This plate holds one monitor on a sliding mount. On its front, a screen of up to 4 kg is fixed with four M4 screws, on either the 75 or the 100 mm VESA square. The screen's back may be flat, so nothing may stand proud of the front face.

On the back, two hooks of 2 mm steel sheet run sideways and will be welded on. Taking the plate's centre as datum, their webs are centred 29 mm above and below it. Each hook has two tabs, 12 mm wide and centred 25 mm left and right, that can be used to locate it. A felt friction pad, 36 x 40 mm, is glued to the middle of the back. The mount is used indoors and is seen whenever no screen is fitted. We'll need 8,000 a year.

At 8,000 a year a blanking die pays, so the plate is one flat piece of 2 mm DC01 steel with every hole punched and no bends. It is powder coated after welding.

Eight 5 mm holes cover both VESA squares with half a millimetre of play around an M4 screw. The outline is 116 mm square over four lobes. Their 8 mm corner radii are centred on the outer holes, which leaves 5.5 mm of metal around each. Between the lobes the edges come in to 48 mm from the centre.

Four slots, 2.2 mm wide and 14.2 mm long, take the hooks' tabs, so the hooks are located before welding. The welds go on the back and the front stays flat for the screen. The middle is left plain for the felt pad.

The model, in OpenSCAD:

```openscad
// Monitor plate, drawn lying flat about its centre: x is up as it hangs, y runs sideways.

$fn = 96;

VESA = [75, 100];
VESA_HOLE = 5;
LOBE_R = 8;
WAIST = 48;
LOBE_W = 23;
// the hooks' tabs end just under the plate's face
SHEET_T = 2;
TAB_AT = [29, 25];
TAB_L = 12;
TAB_PLAY = 0.2;
eps = 0.01;

tip = VESA[1] / 2 + LOBE_R;
root = WAIST - LOBE_W;
lobe = [[WAIST, root], [tip, tip - LOBE_W], [tip, tip], [tip - LOBE_W, tip], [root, WAIST]];
outline = concat(
    lobe,
    [for (p = lobe) [-p[1], p[0]]],
    [for (p = lobe) [-p[0], -p[1]]],
    [for (p = lobe) [p[1], -p[0]]]
);

// Rounds the inner and outer corners alike.
module rounded(r) {
    offset(r = -r) offset(r = 2 * r) offset(delta = -r) children();
}

module at_corners(x, y) {
    for (sx = [-1, 1], sy = [-1, 1])
        translate([sx * x, sy * y]) children();
}

// A slot along y, length measured over its round ends.
module slot(length, width) {
    hull()
        for (s = [-1, 1])
            translate([0, s * (length - width) / 2]) circle(d = width);
}

module plate() {
    difference() {
        linear_extrude(SHEET_T)
            rounded(LOBE_R) polygon(outline);

        translate([0, 0, -eps])
            linear_extrude(SHEET_T + 2 * eps) {
                for (pitch = VESA)
                    at_corners(pitch / 2, pitch / 2) circle(d = VESA_HOLE);
                at_corners(TAB_AT[0], TAB_AT[1])
                    slot(TAB_L + SHEET_T + TAB_PLAY, SHEET_T + TAB_PLAY);
            }
    }
}

plate();
```
